A spring-loaded slide locks a 175 g meter to the lower lip of a 35 mm top-hat rail. Datum: x from the centreline, y from the rail's centre, z from the meter's back, in mm.

- Rail lip: edge at y -17.35 to -17.5, from z 4 to 5. It must push the slide aside when the meter is pressed on, then be drawn against the foot at z 5.
- Channel: 18.8 wide, z 0 to 5.
- Two guide rails in it: y -23.5 to -41.4, 9.4 apart, z 0 to 2.6. Above them the way is 15.4 wide.
- Coil spring: 3.2 across, axis z 3.3, between y -20.5 and a fixed post at y -32.5; 5 N at rest, 12 N drawn.
- Travel 2.5 outward, stopped at both ends; fitted from the rail side, moving outward, without tools.
- A flat screwdriver draws it beyond y -45 with up to 30 N.
- 200,000 a year, -25 to 55 °C.

The slide rubs on its guides and must snap in, so I choose acetal, injection moulded without undercuts.

A ramp behind the head's tip lets the rail push it aside, and a 14° wedge in front draws the lip to the foot. A 1 mm lip meets the wedge 0.8 mm from the tip, which is a shallow hold.

Flanges above the guides end in two arms, 1.7 mm thick, with barbs that spring out past the guides' ends and stop the slide inward. Entering bends each arm about 0.7 mm over 12.4 mm: 1.5 x 1.7 x 0.7 / 12.4² = 1.2% strain. Outward, the head meets the guides after 2.5 mm.

A groove from the tail houses the spring and passes its fixed post. The screwdriver's eye is 6 x 1.8 mm. The bar beyond it is 2.1 mm deep and 1.0 mm thick at the groove; 30 N at its middle, with the ends held, gives 22.5 / 0.735 = 31 MPa.

The part in FreeCAD (millimetres):

```python
"""Rail latch."""

import math

import FreeCAD as App
import Part
from FreeCAD import Vector

CORNER = 1.2
EDGE = 0.7
DRAFT = 0.5
PLAY = 0.2
RAIL_Z = 5
RAIL_SLOT = 1.2
LATCH_W = 9
LATCH_BACK = 0.6
LATCH_SPLIT = 2.8
CATCH_W, CATCH_Y, CATCH_L, RAMP, TAIL_Y = 18, -15.4, 5.6, 2.2, -50
WEDGE_L, WEDGE_H = 2.4, 0.6
FLANGE_W = 15
FLANGE_L = 8
ARM_T = 1.7
BARB = 0.7
GUIDE_END = -41.4
EYE_W, EYE_L, EYE_Y = 6, 1.8, -47
SPRING_D = 3.2
SPRING_Y = -20.5
SPRING_Z = 3.3
ARM_Y = CATCH_Y - CATCH_L - FLANGE_L


def rectangle(w, l, y, z, r=0):
    """Wire of a rectangle centred at (0, y, z), with corners of radius r."""
    a, b = w / 2 - r, l / 2 - r
    corners = [Vector(a, y + b, z), Vector(-a, y + b, z), Vector(-a, y - b, z), Vector(a, y - b, z)]
    if not r:
        return Part.makePolygon(corners + corners[:1])
    arcs = [Part.makeCircle(r, c, Vector(0, 0, 1), 90 * i, 90 * i + 90) for i, c in enumerate(corners)]
    edges = []
    for i, arc in enumerate(arcs):
        following = arcs[(i + 1) % 4]
        edges += [arc, Part.makeLine(arc.Vertexes[-1].Point, following.Vertexes[0].Point)]
    return Part.Wire(edges)


def block(w, l, y, z0, z1, r=0):
    """Block centred at y, from z0 to z1, narrowing toward z1."""
    inset = abs(z1 - z0) * math.tan(math.radians(DRAFT))
    wires = [rectangle(w, l, y, z0, r),
             rectangle(w - 2 * inset, l - 2 * inset, y, z1, r - inset if r else 0)]
    return Part.makeLoft(wires, True, True)


def prism(points, direction):
    """Extrudes the polygon through the points."""
    return Part.Face(Part.makePolygon(points + points[:1])).extrude(direction)


def latch_hollows():
    """Groove for spring and post, and the screwdriver's eye."""
    groove = block(SPRING_D + 2 * PLAY, 2 * (SPRING_Y - TAIL_Y), TAIL_Y, RAIL_Z, SPRING_Z - (SPRING_D + PLAY) / 2)
    eye = block(EYE_W, EYE_L, EYE_Y, RAIL_Z, LATCH_BACK, r=EDGE)
    return groove.fuse(eye)


top, catch_z, neck = RAIL_Z - PLAY, RAIL_Z - RAIL_SLOT, CATCH_Y - CATCH_L
start, x = CATCH_Y - CATCH_L / 2, FLANGE_W / 2
back, front = [block(LATCH_W, start - TAIL_Y, (start + TAIL_Y) / 2, LATCH_SPLIT, z, r=CORNER)
               for z in (LATCH_BACK, top)]

# Catch with a ramp for the rail's lip, and a wedge by which the spring clamps the lip
side = [(CATCH_Y, catch_z), (CATCH_Y - WEDGE_L, catch_z + WEDGE_H), (neck, catch_z + WEDGE_H), (neck, LATCH_BACK),
        (CATCH_Y - RAMP, LATCH_BACK), (CATCH_Y, LATCH_SPLIT)]
catch = prism([Vector(-CATCH_W / 2, y, z) for y, z in side], Vector(CATCH_W, 0, 0))

# Flanges that run in the guides, and arms whose barbs snap out behind them
half = [(x - ARM_T, ARM_Y), (x - ARM_T, GUIDE_END - 3), (x - PLAY, GUIDE_END - 3),
        (x + PLAY + BARB, GUIDE_END), (x, GUIDE_END), (x, neck)]
outline = half + [(-px, py) for px, py in reversed(half)]
flanges = prism([Vector(px, py, LATCH_SPLIT) for px, py in outline], Vector(0, 0, top - LATCH_SPLIT))

latch = back.multiFuse([front, catch, flanges]).removeSplitter()
latch = latch.cut(latch_hollows()).removeSplitter()

result = latch
Part.show(result)
```
